- Carries the magnet by which a servo reads its output angle.
- Datum: rear end face of the steel output shaft; distances rearwards.
- Shaft: 8 mm diameter, with a 4 mm hole on its axis, 5.5 deep.
- Magnet: 6 mm diameter, 2.5 thick, magnetised across. Its free face belongs at 7.2, facing a sensor on a circuit board at 9.3.
- Shaft, holder and magnet are pushed together through a bearing with a 10 mm bore.
- No load beyond its own weight; turns with the shaft, at most 64 rpm. It must not slip or disturb the field.
- 1,000 a year, dry rooms.

Steel close round the magnet would short-circuit its field, so the holder is brass. C360 turns freely, and the part is finished on the lathe in two set-ups.

The body matches the shaft's 8 mm and passes the bearing with 1 mm to spare all round. It is 6.7 mm long. A pocket 6.1 mm wide and 2 mm deep takes the magnet with glue, leaving a 0.95 mm rim and putting the magnet's face at 7.2. Behind the magnet, 4.7 mm of brass keep it away from the steel shaft.

A 4.02 mm pin, 5 mm long, is pressed into the shaft. The 0.02 mm interference is enough, as the holder drives nothing. The pin ends 0.5 mm before the bottom of the hole, so the shoulder seats fully, and a 0.3 mm chamfer starts it straight.

The part in CadQuery (millimetres):

```python
"""Magnet holder. z = 0 at the shaft's end, its pin up."""

import cadquery as cq

THIN_PRESS = 0.02
TAIL_D, TAIL_END_H = 8, -6
MAGNET_D = 6
MAGNET_SINK = 2
HOLDER_END_H, HOLDER_PIN_D, HOLDER_PIN_L = -12.7, 4, 5       # brass: steel round the magnet would short-circuit its field

length = TAIL_END_H - HOLDER_END_H
pin = (
    cq.Workplane("XY")
    .circle((HOLDER_PIN_D + THIN_PRESS) / 2)
    .extrude(HOLDER_PIN_L)
    .faces(">Z")
    .edges()
    .chamfer(0.3)
)
magnet = (
    cq.Workplane("XY", origin=(0, 0, -length))
    .circle((MAGNET_D + 0.1) / 2)
    .extrude(MAGNET_SINK)
)
result = (
    cq.Workplane("XY")
    .circle(TAIL_D / 2)
    .extrude(-length)
    .union(pin)
    .cut(magnet)
)
```
